Each bay of a gas-insulated switchgear unit has an upright bundle of control wires in front of its gas tank. The bundle needs something to be tied to.

- Tank: 3 mm stainless 304, filled with gas for 30 years, so nothing may pierce it. Its front face, the datum, is flat from 682 to 1,312 mm above the ground.
- Bundle: 22 mm thick, its axis 40 mm in front of the face.
- Cable ties at heights 724, 836, 946, 1,068, 1,190 and 1,250 mm. Each must pass right round the support.
- A stiffening bar crosses the face at heights 993 to 1,019 mm and stands out 8 mm.
- Load: the wires' weight, about 10 N, downward.
- Indoor air; the tank is not painted.
- 800 a year.

Six ties need an anchor on a wall that can't be drilled. One bridge welded to the tank at its two feet serves them all.

It is a 12 mm wide strip of 2 mm stainless 304, laser cut and folded four times. Being of the tank's own steel, it welds readily and needs no paint.

The strip's front lies 29 mm before the tank, where the bundle just touches it. Behind it 27 mm stays free. A tie can be threaded round at any height, and the stiffening bar passes underneath with 19 mm to spare.

The bridge is open from 14 mm below the lowest tie to 14 mm above the highest. Its 20 mm feet turn outward, where a torch reaches them, and both lie on the flat part of the face.

The wires' weight bends the two legs with about 10 × 27 / (2 × 8) = 17 MPa.

The part in OpenSCAD (millimetres):

```openscad
// Loom bar. Bridge on the tank's face, to which the upright loom is tied.
// The tank's face lies at y = 245, with its front toward -y; z is the height above the ground, and x = 0 the strip's middle.

$fn = 96;

SHEET = 2;
BEND_RADIUS = 2;  // inside the bend
LOOM = [-228, 205];
LOOM_TIES = [1250, 1190, 1068, 946, 836, 724];
TANK_Y = 245;
LOOM_BAR_W = 12;
LOOM_BAR_FACE = LOOM[1] + 11;
LOOM_BAR_END = 14;
LOOM_BAR_FOOT = 20;

back = LOOM_BAR_FACE + SHEET;
low = LOOM_TIES[len(LOOM_TIES) - 1] - LOOM_BAR_END;
high = LOOM_TIES[0] + LOOM_BAR_END;
bottom = low - LOOM_BAR_FOOT;
top = high + LOOM_BAR_FOOT;
margin = 20;  // of the backing, past the ends of the sheet

// The area that the sheet is laid over, with its corners rounded for the bends.
module backing() {
    offset(r = BEND_RADIUS) offset(delta = -BEND_RADIUS)
        offset(r = -BEND_RADIUS - SHEET) offset(delta = BEND_RADIUS + SHEET)
            polygon([
                [TANK_Y, bottom - margin],
                [TANK_Y, low],
                [back, low],
                [back, high],
                [TANK_Y, high],
                [TANK_Y, top + margin],
                [TANK_Y + margin, top + margin],
                [TANK_Y + margin, bottom - margin]
            ]);
}

// Folded sheet, seen along x.
module section() {
    intersection() {
        difference() {
            offset(r = SHEET) backing();
            backing();
        }
        translate([LOOM_BAR_FACE - 1, bottom])
            square([TANK_Y - LOOM_BAR_FACE + 2, top - bottom]);
    }
}

rotate([90, 0, 90])
    linear_extrude(height = LOOM_BAR_W, center = true)
        section();
```
